Two shafts in each robot, 2,000 a year, join the left and right knees of the lift linkage and are the pins on which the links turn. From the shaft's middle, each side carries in turn a split tie rod that clamps on a 16 mm shaft from 144.6 to 154.6 mm, a lower link from 154.8 to 166.8 mm, and an upper link from 168 to 180 mm whose bush flange ends at 181 mm; both links run on dry 16 mm bushes. Nothing may reach past 200 mm. With the lift down, each link pushes the shaft backward with 1.45 kN, and the two also push 1 kN up and down against each other; the tie rod holds against them. The outer link must not slide off.

The links hang outside the tie rod, so the shaft bends most there. Backward, the two links give 1.45 kN × (24.4 + 11.2) mm = 52 N m. The vertical pair adds 1 kN × 13.2 mm at right angles, 53 N m in all. On a 16 mm section that is about 133 MPa.

Hardened shaft steel suits this. It comes ground to size, carries the stress and gives the dry bushes a hard track. Only the ends need turning.

The shaft is plain from end to end, because the tie rods clamp anywhere and need no flat or shoulder. A 12 mm groove at 181.2 mm on each side takes a retaining clip, with 0.2 mm of play to the bush flange. It lies outside the links, where the shaft no longer bends. Chamfered tips end at 185.2 mm.

The model, in build123d:

```python
"""Knee shaft."""

from build123d import *

pin_d = 16
bush_flange = 1
end_play = 0.2
pin_tip = 4
clips = {pin_d: (12, 23, 1.3)}  # DIN 6799: groove, outside, thickness
link_t = 12
link_x = 168
ADD = Mode.ADD
knee_grip = link_x + link_t + bush_flange + end_play


def polygon(points, plane=Plane.XY, r=0):
    clockwise = sum(a[0] * b[1] - a[1] * b[0] for a, b in zip(points, points[1:] + points[:1])) < 0
    with BuildSketch(plane) as section:
        Polygon(*(points[::-1] if clockwise else points), align=None)
        if r:
            fillet(section.vertices(), r)
    return section.sketch


def revolved(points, at, plane=Plane.XY):
    """A profile of (radius, z) revolved at each place."""
    solid = Solid.revolve(polygon(points, Plane.XZ).face(), 360, Axis.Z)
    return [plane.location * Pos(*p) * solid for p in at]


def turned(points, at=((0, 0),), plane=Plane.XY, mode=ADD):
    add(revolved(points, at, plane), mode=mode)


def grooved_end(r, d, z):
    """A clip groove at z and the chamfered tip beyond it."""
    groove, _, t = clips[d]
    return [(r, z), (groove / 2, z), (groove / 2, z + t + 0.1), (r, z + t + 0.1), (r, z + pin_tip - 1), (r - 1, z + pin_tip), (0, z + pin_tip)]


end = grooved_end(pin_d / 2, pin_d, knee_grip)
with BuildPart() as part:
    turned([(r, -z) for r, z in end[::-1]] + end)

result = part.part
```
